Under the right leg of a band saw's vise, an 8 mm deck needs a stiffener that passes the leg's load to the base's front and rear walls, whose inner faces stand at y = −470 and 415 mm from the mitre axis. A 550 kg bar lies on the bed 28 mm outside this leg and 408 mm from the other, and so puts 5.4 kN x 408 / 380 = 5.8 kN on it, spread from y = −296 to −26. The stiffener's right face also carries a junction box, 176 mm long and 56 mm high, by two M5 screws at y = −410 and −250, 40 mm below the deck's underside, and a cable is tied beneath it at y = −200; the place is dry and enclosed, and 150 are needed a year.

The leg stands well away from both walls, so the deck needs a beam that spans the full 885 mm between them. A length of S235 flat bar, 80 x 12 mm, set on edge, does this with one saw cut at each end.

I check it without any help from the deck. The front wall takes 5,800 x 576 / 885 = 3,770 N, and the moment peaks at 3,770 N x 262 mm. Divided by 12 x 80² / 6 = 12,800 mm³, that is 77 N/mm², well below the yield of S235.

The junction box's two M5 threads go straight through the 12 mm. They lie at half the rib's height, where bending stress is close to zero, so they hardly weaken it. The 80 mm also leave 12 mm of rib above and below the box.

The part in build123d (millimetres):

```python
"""Deck rib, drawn lying on its left face: x is the saw's y from the mitre axis, y is the height from the deck's underside, and z runs to the saw's right."""

import math
from build123d import *

BASE_FRONT = -475
BASE_REAR = 420
WALL = 5
INNER_FRONT, INNER_REAR = BASE_FRONT + WALL, BASE_REAR - WALL
DECK_RIB_T = 12
DECK_RIB_H = 80
JUNCTION_AT = (-330, -40)
JUNCTION_SCREWS = [(-80, 0), (80, 0)]
Z = Vector(0, 0, 1)


def about(centre, places):
    return [(centre[0] + x, centre[1] + y) for x, y in places]


def corners(x0, x1, y0, y1, r=0):
    return [(x0, y0, r), (x1, y0, r), (x1, y1, r), (x0, y1, r)]


def sketch(points):
    """A face through corners (x, y) or (x, y, radius)."""
    spots, runs = [Vector(*p[:2]) for p in points], []
    for k, p in enumerate(points):
        here, r = spots[k], p[2] if len(p) > 2 else 0
        a, b = (spots[k - 1] - here).normalized(), (spots[(k + 1) % len(spots)] - here).normalized()
        half = math.radians(a.get_angle(b)) / 2
        runs.append([here + a * r / math.tan(half), here + (a + b).normalized() * (r / math.sin(half) - r), here + b * r / math.tan(half)] if r else [here])
    edges = []
    for run, following in zip(runs, runs[1:] + runs[:1]):
        if len(run) > 1:
            edges.append(Edge.make_three_point_arc(*run))
        if (following[0] - run[-1]).length > 1e-6:
            edges.append(Edge.make_line(run[-1], following[0]))
    return Face(Wire(edges))


def pad(points, z0, z1, mode=Mode.ADD):
    """Extrudes an outline in (x, y) from z0 to z1."""
    extrude(Pos(0, 0, z0) * sketch(points), z1 - z0, dir=Z, mode=mode)


def block(x0, x1, y0, y1, z0, z1, r=0, mode=Mode.ADD):
    pad(corners(x0, x1, y0, y1, r), z0, z1, mode)


def holes(d, places=((0, 0),)):
    """Through holes along z."""
    with Locations(*places):
        Hole(d / 2)


with BuildPart() as rib:
    block(INNER_FRONT, INNER_REAR, -DECK_RIB_H, 0, 0, DECK_RIB_T)
    holes(5, about(JUNCTION_AT, JUNCTION_SCREWS))

result = rib.part
```
